A double gear in a pool-cleaning robot turns on a plastic stub that is fixed at one end only, and the free end needs support, 20,000 a year, so that the teeth stay in mesh. Taking the stub's axis and the level of the gear's outer end plus 0.3 mm as datum, the stub is 9.5 mm across and reaches 3 mm above that level; two posts, 8.4 mm across with 3.1 mm pilot holes, end at the level at (10.8, 34.9) and (3.8, −37.1) mm. A stall pushes the stub's free end sideways with about 200 N, mostly along the line of the posts; a neighbouring gear 71 mm across turns at (44.8, −17.3) mm, 1 mm below the level, and all of it runs in chlorinated water.

The two posts stand on either side of the stub, so a flat bar across all three carries the force as push and pull in its own plane. At 3 mm thick and 24 mm wide at the stub, the section beside the hole is about 43 mm², and 200 N gives 4.6 MPa. The stub stands 7.4 mm beside the line of the posts, and the bending from that brings the highest stress to about 5 MPa. Glass-filled polypropylene suits this and stays the same size in water.

Screws alone would let the bar shift in their clearance. A socket 3 mm deep therefore fits over each post with 0.1 mm all round and takes the side force; the screws only hold the bar down. The sockets are 13 mm across and pass the neighbouring gear by more than 3 mm.

The hole for the stub is 9.7 mm. The bar's underside also keeps the gear on its stub, with the 0.3 mm of end play. Plate and sockets come from a plain two-part mould.

CAD program (CadQuery, mm):

```python
"""Gear bridge. Holds the outer end of the compound gear's stub, and keeps the gear on it.
Drawn in the robot's side view, with z outward: the stub's axis is at (39.2, 68.1), and the brief's level is z = 171."""

import math
import cadquery as cq

WALL, DRAFT, LEAST_DRAFT = 2.5, 1, 0.6
BIG_CLEAR = 4.3
AXLE_X, AXLE_Z = 145, 40
MODULE = 2
PINION_TEETH, BIG_TEETH, SMALL_TEETH, CROSS_TEETH, RING_TEETH = 12, 28, 14, 34, 28
MOTOR_AT, CROSS_RISE = (0, 60), 10
CROSS_AT = (AXLE_X - MODULE * (CROSS_TEETH + RING_TEETH) / 2 * math.cos(math.radians(CROSS_RISE)),
            AXLE_Z + MODULE * (CROSS_TEETH + RING_TEETH) / 2 * math.sin(math.radians(CROSS_RISE)))
STUB_D = 10
STUB_END = 171
BRIDGE_POSTS, BRIDGE_POST_D, BRIDGE_THICK = [(50, 103), (43, 31)], 8.4, 3


def apex(a, ra, b, rb):
    """The point above the line a to b that lies ra from a and rb from b."""
    span = math.dist(a, b)
    turn = math.atan2(b[1] - a[1], b[0] - a[0]) + math.acos((ra**2 + span**2 - rb**2) / (2 * ra * span))
    return a[0] + ra * math.cos(turn), a[1] + ra * math.sin(turn)


COMPOUND_AT = apex(MOTOR_AT, MODULE * (PINION_TEETH + BIG_TEETH) / 2, CROSS_AT, MODULE * (SMALL_TEETH + CROSS_TEETH) / 2)


def slope(degrees):
    return math.tan(math.radians(degrees))


def tangent(a, ra, b, rb):
    """The ends of the line that touches both circles on the right of the way from a to b."""
    turn = math.atan2(b[1] - a[1], b[0] - a[0]) - math.acos((ra - rb) / math.dist(a, b))
    x, y = math.cos(turn), math.sin(turn)
    return (a[0] + ra * x, a[1] + ra * y), (b[0] + rb * x, b[1] + rb * y)


def peg(at, d, start, end, draft):
    """A round boss or hole, d across at start; it narrows toward end by the draft."""
    high = abs(end - start)
    return cq.Workplane(obj=cq.Solid.makeCone(
        d / 2, d / 2 - high * slope(draft), high,
        cq.Vector(at[0], at[1], start), cq.Vector(0, 0, math.copysign(1, end - start))))


top = STUB_END + BRIDGE_THICK

# The outline runs counterclockwise round the two posts and the stub
post_r = BRIDGE_POST_D / 2 + WALL
rounds = [(BRIDGE_POSTS[0], post_r), (COMPOUND_AT, STUB_D), (BRIDGE_POSTS[1], post_r)]
sides = [tangent(*rounds[i], *rounds[(i + 1) % 3]) for i in range(3)]

outline = cq.Workplane("XY", origin=(0, 0, STUB_END)).moveTo(*sides[0][0])
for i in range(3):
    outline = outline.lineTo(*sides[i][1]).tangentArcPoint(sides[(i + 1) % 3][0], relative=False)
bridge = outline.close().extrude(BRIDGE_THICK)

for at in BRIDGE_POSTS:
    bridge = bridge.union(peg(at, BRIDGE_POST_D + 4.6, STUB_END, STUB_END - 3, DRAFT))
for at in BRIDGE_POSTS:
    bridge = bridge.cut(peg(at, BRIDGE_POST_D + 0.2, STUB_END, STUB_END - 3, -LEAST_DRAFT))

screw_holes = cq.Workplane("XY", origin=(0, 0, STUB_END)).pushPoints(BRIDGE_POSTS).circle(BIG_CLEAR / 2).extrude(top - STUB_END)
stub_hole = cq.Workplane("XY", origin=(0, 0, STUB_END)).moveTo(*COMPOUND_AT).circle((STUB_D - 0.28) / 2).extrude(top - STUB_END)

result = bridge.cut(screw_holes).cut(stub_hole)
```
